A square aluminium tube, 200 mm wide with a 10 mm wall, inner corners of 10 mm radius and sawn ends, forms the column of a small gantry. This part goes between each end of the tube and the flat plate beyond it, and keeps the tube in place sideways. Four M10 ties run down inside the tube, at 150 x 140 mm about its middle, and clamp the whole stack with 25 kN each. The same piece should serve at the top and the bottom. Four go into a stage, 48 into a year's production.

A sawn tube has no face that locates it, so each end gets a milled plate with a shallow spigot. The spigot is 176 mm square and 3 mm high. It enters a true 180 mm opening with 2 mm to spare on each side, and its 11 mm corners clear the tube's 10 mm ones. Extruded tube of this size can be 1.5 mm under its width, with walls 1 mm over theirs, which leaves an opening of 176.5 mm; a close spigot of 179.4 mm would be 2.9 mm too large to enter. The play does no harm, as the ties clamp the tube where it is set. Even a tube that is 1.5 mm too wide, with walls 1 mm too thin, can shift by only 3.75 mm, and its wall then ends 104.5 mm from the middle, on a plate that reaches 105 mm.

The plate is 25 mm thick and 220 x 210 mm, so the whole wall of the tube stands on it. The ties pull 15 to 20 mm inside that wall, and the thick plate spreads their 25 kN into it. Four 11 mm holes pass the ties through plate and spigot alike. The pattern is symmetrical, so the piece can be turned over for the other end. It is milled from 6061 plate; a casting would need a pattern for only 48 pieces. The surface stays bare.

CAD program (FreeCAD, mm):

```python
"""Column plate."""

import FreeCAD as App
import Part
from FreeCAD import Vector

CLEAR = {3: 3.4, 4: 4.5, 5: 5.5, 6: 6.6, 8: 9, 10: 11, 12: 13.5, 16: 17.5}  # ISO 273, medium


def grid(du, dv, nu=2, nv=2, u=0, v=0):
    return [(u + (i - (nu - 1) / 2) * du, v + (j - (nv - 1) / 2) * dv) for i in range(nu) for j in range(nv)]


PLATE_T = 25
COLUMN_W = 200
COLUMN_WALL = 10
COLUMN_PLATE_W, COLUMN_PLATE_D, COLUMN_SPIGOT = 220, 210, 3
COLUMN_PLAY = 4  # in all; the opening of an extruded tube can be 3.5 under its size
COLUMN_TIES = grid(150, 140)


def rounded_box(width, depth, height, radius, z=0):
    """A box centred on the z axis, with its upright edges rounded."""
    box = Part.makeBox(width, depth, height, Vector(-width / 2, -depth / 2, z))
    upright = [e for e in box.Edges if abs(e.CenterOfMass.z - (z + height / 2)) < 1e-6]
    return box.makeFillet(radius, upright)


plate = rounded_box(COLUMN_PLATE_W, COLUMN_PLATE_D, PLATE_T, 4)

spigot_w = COLUMN_W - 2 * COLUMN_WALL - COLUMN_PLAY
spigot = rounded_box(spigot_w, spigot_w, COLUMN_SPIGOT, COLUMN_WALL + 1, PLATE_T)
plate = plate.fuse(spigot).removeSplitter()

screw_holes = [Part.makeCylinder(CLEAR[10] / 2, PLATE_T + COLUMN_SPIGOT, Vector(x, y, 0)) for x, y in COLUMN_TIES]
plate = plate.cut(screw_holes)

result = plate
Part.show(result)
```
